A contactor's magnet core must not rattle or hammer on its plastic frame. Please design the cushion between them.

The core is a stack of steel sheets with a flat back of 22 × 64 mm, and it weighs 0.27 kg. It lies in a nest of ribs 22.4 × 64.4 mm inside, which are open at the corners. Between its back and the frame's floor there are 2.5 mm. In front, the core bears on the coil's bobbin. The cushion should keep it pressed there, although moulded heights vary by a few tenths of a millimetre.

Each time the motor starts, up to 30 times an hour, a 0.23 kg armature strikes the core and drives it towards the floor. The magnet also hums at 100 Hz. In a hot room the core may reach 130 °C; this is an estimate, still to be tested. The assembler lays the cushion in before the core. One goes into each of 20,000 contactors a year.

At an estimated 130 °C most foams harden, so the pad is closed-cell silicone foam. Solid silicone rubber would stand the heat too, but it keeps its volume when pressed. Inside the ribs it would have to squeeze out at the corners, and it would pass the armature's blows on more stiffly.

The pad is 4 mm thick in a 2.5 mm space, a squeeze of 1.5 / 4 = 38%. If the moulded heights leave 0.3 mm more room, 1.2 mm of squeeze remains and still holds the core against the bobbin.

It covers the core's back, 22 × 64 mm, which spreads each blow over 1,400 mm². The ribs leave it 0.2 mm all round, so they also keep it in place while the core goes in. The corners are rounded to 2 mm. A flat piece like this is cut from sheet with a steel-rule die.

CAD program (FreeCAD, mm):

```python
"""Core pad."""

import FreeCAD as App
import Part
from FreeCAD import Vector

CORE_L = 64
STACK = 22
CORE_PAD_T = 4
CORNER_R = 2

pad = Part.makeBox(STACK, CORE_L, CORE_PAD_T, Vector(-STACK / 2, -CORE_L / 2, 0))
upright = [e for e in pad.Edges if e.BoundBox.ZLength > CORE_PAD_T / 2]
pad = pad.makeFillet(CORNER_R, upright)

result = pad
Part.show(result)
```
